A robot's moving slide carries its air valves in a small housing, and a tall cable chain rises from the same housing to the arm. Design the carrying part; a separate cover closes its front and sides.

- Datum: z = 0 top of the slide plate, x = 0 the chain's mounting plane with the housing toward +x, y = 0 the chain's middle.
- The slide plate is 12 mm thick, free from y = -105 to 41 and out to x = 87. Before that a second cable chain ends on it and its leads rise. It can be drilled and is reached from below.
- The chain's end has two M4 holes at z = 141, y = ±11.25. Chain and tubes weigh about 1 kg, centred some 440 mm above the plate.
- Valve manifold 42 x 80 x 45 mm and vacuum generator 24 x 80 x 70 mm, each with two M4 ears 94 mm apart.
- Six tubes and leads of 4 to 6 mm go out toward the chain near z = 18.
- The slide accelerates at 20 m/s² along y, and with the carriage under it at up to 12 m/s² along x. 300 a year.

One strip of sheet can be wall, roof, floor and cover flanges at once. I bend 1.9 mm DC01 four times into a C that is 161 mm high, 86 mm deep and 128 mm wide, then powder-coat it.

The chain's inertia, 1 kg x 20 m/s² at 440 mm, is about 9 N m along y. That lies in the plane of the back wall, where sheet is stiff. The foot screws are 94 mm apart in that direction, so each pair takes about 100 N.

Along x the sheet is soft. There 1 kg x 12 m/s² at 440 mm is 5.3 N m, which bends the back wall across its thickness. Beside the tube slot 90 mm of its width are left, with a section modulus of 54 mm³, so the stress is just under 100 MPa. The softest DC01 yields at about 140 MPa, so the wall is not bent for good, but without the cover it leans by some 3°. As the load comes back with every stroke, the slot's corners could then crack in time. The cover prevents that: screwed to both flanges, it props the roof's front edge, and the roof takes some 3.3 of the 5.3 N m. About 2 N m are left in the wall, which is under 40 MPa. So the robot must not run without this cover.

Manifold and generator sit one above the other on the back wall, with 20 mm between them. The deeper one is 70 mm and stays behind the front flanges, which are 22 mm high and take the cover's screws.

All 14 screw points get M4 clinch nuts, as 1.9 mm is too thin to tap. Low in the back wall a slot of 38 x 19 mm lets the tubes through. Its edge gets a rubber strip.

The part in OpenSCAD (millimetres):

```openscad
// Valve frame. The brief's datum lies at x = 164.5, y = -191, z = 696 here; the axes point the same way.

$fn = 96;

GAUGE_18 = 1.21;
GAUGE_14 = 1.9;
SLIDE_Z1 = 696;
VALVE_X0 = 164.5;
VALVE_X1 = 252;
VALVE_Y0 = -292;
VALVE_Y1 = -158;
VALVE_TOP = 857;
STAGE2_Y0 = -216;
STAGE2_Y1 = -166;
STAGE2_Y = (STAGE2_Y0 + STAGE2_Y1) / 2;
LARGE_CHAIN_W = 45;
CHAIN_PLATE = 30;
CLINCH_HOLE = 5.4;
MANIFOLD_W = 80;
MANIFOLD_Z = 755;
EJECTOR_Z = 808;
TUBE_SLOT_Z = 714;
TUBE_SLOT = [38, 19, 4];  // width, height, corner radius

x = VALVE_X1 - GAUGE_18;
lip = 22;
eps = 0.01;

function both(size, about = 0) = [about - size, about + size];

module rectangle(us, vs, r) {
    translate([us[0] + r, vs[0] + r])
        offset(r = r)
            square([us[1] - us[0] - 2 * r, vs[1] - vs[0] - 2 * r]);
}

// The section of the bent sheet, with an inside radius of its thickness.
module folded(t) {
    difference() {
        rectangle([VALVE_X0, x], [SLIDE_Z1, VALVE_TOP], 2 * t);
        rectangle([VALVE_X0 + t, x - t], [SLIDE_Z1 + t, VALVE_TOP - t], t);
        // opening between the lips
        translate([x - 2 * t, SLIDE_Z1 + lip])
            square([3 * t, VALVE_TOP - SLIDE_Z1 - 2 * lip]);
    }
}

// Thin sheet is not tapped: it takes a self-clinching nut.
module clinch_hole() {
    translate([0, 0, -eps])
        cylinder(d = CLINCH_HOLE, h = GAUGE_14 + 2 * eps);
}

module clinch_holes_x(x0, ys, zs) {
    for (y = ys, z = zs)
        translate([x0, y, z]) rotate([0, 90, 0]) clinch_hole();
}

difference() {
    translate([0, VALVE_Y1 - 3, 0])
        rotate([90, 0, 0])
            linear_extrude(VALVE_Y1 - VALVE_Y0 - 6)
                folded(GAUGE_14);

    // tube slot
    translate([VALVE_X0 - eps, 0, 0])
        rotate([90, 0, 90])
            linear_extrude(GAUGE_14 + 2 * eps)
                rectangle(both(TUBE_SLOT[0] / 2, STAGE2_Y - 7),
                          both(TUBE_SLOT[1] / 2, TUBE_SLOT_Z), TUBE_SLOT[2]);

    // foot screws
    for (px = [195, 230], py = [VALVE_Y0 + 20, VALVE_Y1 - 20])
        translate([px, py, SLIDE_Z1]) clinch_hole();

    // cover screws
    clinch_holes_x(x - GAUGE_14, [VALVE_Y0 + 14, VALVE_Y1 - 14],
                   [SLIDE_Z1 + 14, VALVE_TOP - 14]);

    // manifold and ejector screws
    clinch_holes_x(VALVE_X0, both(MANIFOLD_W / 2 + 7, (VALVE_Y0 + VALVE_Y1) / 2),
                   [MANIFOLD_Z, EJECTOR_Z]);

    // chain screws
    clinch_holes_x(VALVE_X0, both(LARGE_CHAIN_W / 4, STAGE2_Y),
                   [VALVE_TOP - CHAIN_PLATE * 2 / 3]);
}
```
